- Task: sits on top of a fixed post and guides the sleeve that slides up and down round it, by means of two small ball bearings used as rollers.
- Datum: the gas spring's axis at the post's top end; x right, y to the rear, z up.
- Post: two M5 threads at (±20.5, −11).
- Sleeve: its chamber is 60 mm wide at the front and runs from y = −25.5 to 14.5. The rollers run on its rear wall.
- Rollers: 8 mm across, 4 mm wide, on pins of 3 × 10 mm, centred at x = ±22, z = 6.
- Gas spring: its 15 mm body slides through along the datum axis.
- Height: the sleeve's cap comes down to z = 15.
- Load: 70 N of head, 95 mm in front of the post, on guide points 75 mm apart, presses with 89 N on the two rollers together.
- Motion: 110 mm, by hand, many times a day. No lubrication.
- 2,000 pieces yearly.

Rollers take the 89 N, and the body only has to hold their pins and keep the sleeve centred sideways. Acetal does both: it slides dry on aluminium where the sides touch, and it moulds with the pockets in place.

The part is a tray 11 mm high, with a 3 mm floor and 2.5 mm walls. Its outside is 59.7 × 39.5 mm, which leaves 0.15 mm at each side and 0.25 mm front and rear. The rollers stand out 0.25 mm at the back, so they touch the sleeve's wall and the plastic does not.

Each roller sits in a slot 4.3 mm wide, in a thickened block. The pin holes are drilled to 2.9 mm after moulding, so the 3 mm pins press in. A pin rests on 5.7 mm of its length: 45 N / (3 × 5.7) = 2.6 MPa. The two screw heads sink into the tray, below its rim. A 17 mm hole gives the spring's body 1 mm all round.

The part in build123d (millimetres):

```python
"""Top guide, upright as in the brief, whose datum lies at (0, -12.5, 216) here."""

from math import acos, radians, sin, tan
from build123d import *

WALL = 2.5  # moulded shells
COLUMN_FRONT = -41
COLUMN_WALL = 3
CHAMBER_W = 60
CHAMBER_BACK = 2
POST_TOP = 216
POST_PORTS = [(x, y) for x in (-20.5, 20.5) for y in (-23.5, -6.5)]
STRUT_Y = -12.5
STRUT_D = 15
ROLLER_D = 8
ROLLER_W = 4
ROLLER_X = 22
AXLE_HOLE = 2.9
SIDE_PLAY = 0.15
TOP_ROLLERS = (CHAMBER_BACK - ROLLER_D / 2, POST_TOP + 6)
PLAY = 0.25
FACING = Rot(90, 0, 0)
CUT = Mode.SUBTRACT


def spans(points):
    """A profile as lines (a, b) and arcs (a, middle, b), with its corners rounded."""
    out, last = [], None
    for k, p in enumerate(points):
        here = Vector(*p[:2])
        if len(p) == 3:
            a, b = ((Vector(*points[i % len(points)][:2]) - here).normalized() for i in (k - 1, k + 1))
            half = acos(a.dot(b)) / 2
            start, end = here + a * (p[2] / tan(half)), here + b * (p[2] / tan(half))
            out += [(last, start)] * (last is not None) + [(start, here + (a + b).normalized() * (p[2] / sin(half) - p[2]), end)]
            last = end
        else:
            out += [(last, Vector(*p[2:]), here) if len(p) == 4 else (last, here)] * (last is not None)
            last = here
    return [s for s in out if (s[0] - s[-1]).length > 1e-6]


def outline(points):
    runs = spans(points)
    runs += [(runs[-1][-1], runs[0][0])] * ((runs[-1][-1] - runs[0][0]).length > 1e-6)
    face = Face(Wire([Edge.make_line(*s) if len(s) == 2 else Edge.make_three_point_arc(*s) for s in runs]))
    return face if face.normal_at().Z > 0 else -face


def box(w, h, r=0, x=0, y=0):
    return [(x + i * w / 2, y + j * h / 2, *[r] * (r > 0)) for i, j in ((1, -1), (1, 1), (-1, 1), (-1, -1))]


def filled(profile):
    """A profile closed along the axis."""
    return [(0, profile[0][1])] * (profile[0][0] > 0) + profile + [(0, profile[-1][1])] * (profile[-1][0] > 0)


def turn(profile, mode=Mode.ADD, at=Location()):
    """Revolves a closed profile about z."""
    return add(at * Solid.revolve(FACING * outline(profile), 360, Axis.Z), mode=mode)


def pad(points, z0, z1, draft=0, mode=Mode.ADD, at=Location()):
    """Extrudes an outline from z0 to z1; it narrows on its way by the draft."""
    face = Pos(0, 0, z0) * outline(points)
    solid = Solid.extrude_taper(face if z1 > z0 else -face, (0, 0, z1 - z0), draft) if draft else Solid.extrude(face, (0, 0, z1 - z0))
    return add(at * solid, mode=mode)


def rounds(places, d, z0, z1, draft=0, mode=Mode.ADD, at=Location()):
    """Bosses or holes from z0 to z1, d across at z0."""
    with Locations(*[at * Pos(*p) for p in places]):
        turn(filled([(d / 2, z0), (d / 2 - abs(z1 - z0) * tan(radians(draft)), z1)]), mode)


def blind(d, depth, at):
    """A hole that ends in the drill's point, into the face z = 0 from above."""
    turn([(0, 0), (d / 2, 0), (d / 2, -depth), (0, -depth - 0.3 * d)], CUT, at)


def axles(y, z):
    """A pair of rollers; z points outward along each axle."""
    return [Pos(side * ROLLER_X, y, z) * Rot(0, side * 90, 0) for side in (-1, 1)]


def roller_seats(rollers, y, z0, z1, drilled):
    """Slots about y, which widen from z0 to z1, and holes for the axles."""
    for side, at in zip((-1, 1), axles(*rollers)):
        pad(box(ROLLER_W + 0.3, 12, 0.5, side * ROLLER_X, y), z0, z1, -0.5, CUT)
        if drilled:
            blind(AXLE_HOLE, 15, at * Pos(0, 0, 9))


GUIDE_TOP = POST_TOP + 11


def chamber(inset):
    front = COLUMN_FRONT + COLUMN_WALL
    return box(CHAMBER_W - 2 * (inset - PLAY + SIDE_PLAY), CHAMBER_BACK - front - 2 * inset, 2, 0, (CHAMBER_BACK + front) / 2)


drilled = True

with BuildPart() as guide:
    pad(chamber(PLAY), GUIDE_TOP, POST_TOP, 0.5)
    pad(chamber(PLAY + WALL), GUIDE_TOP, POST_TOP + 3, 1, CUT)
    for side in (-1, 1):
        pad(box(12, 9.5, 1, side * (ROLLER_X + 0.5), TOP_ROLLERS[0] - 2.25), GUIDE_TOP, POST_TOP + 2, -1)
    roller_seats(TOP_ROLLERS, TOP_ROLLERS[0] + 1.5, POST_TOP + 1.5, GUIDE_TOP, drilled)
    rounds(POST_PORTS[::2], 5.5, POST_TOP, POST_TOP + 3, mode=CUT)
    rounds([(0, STRUT_Y)], STRUT_D + 2, POST_TOP, POST_TOP + 3, mode=CUT)

result = guide.part
```
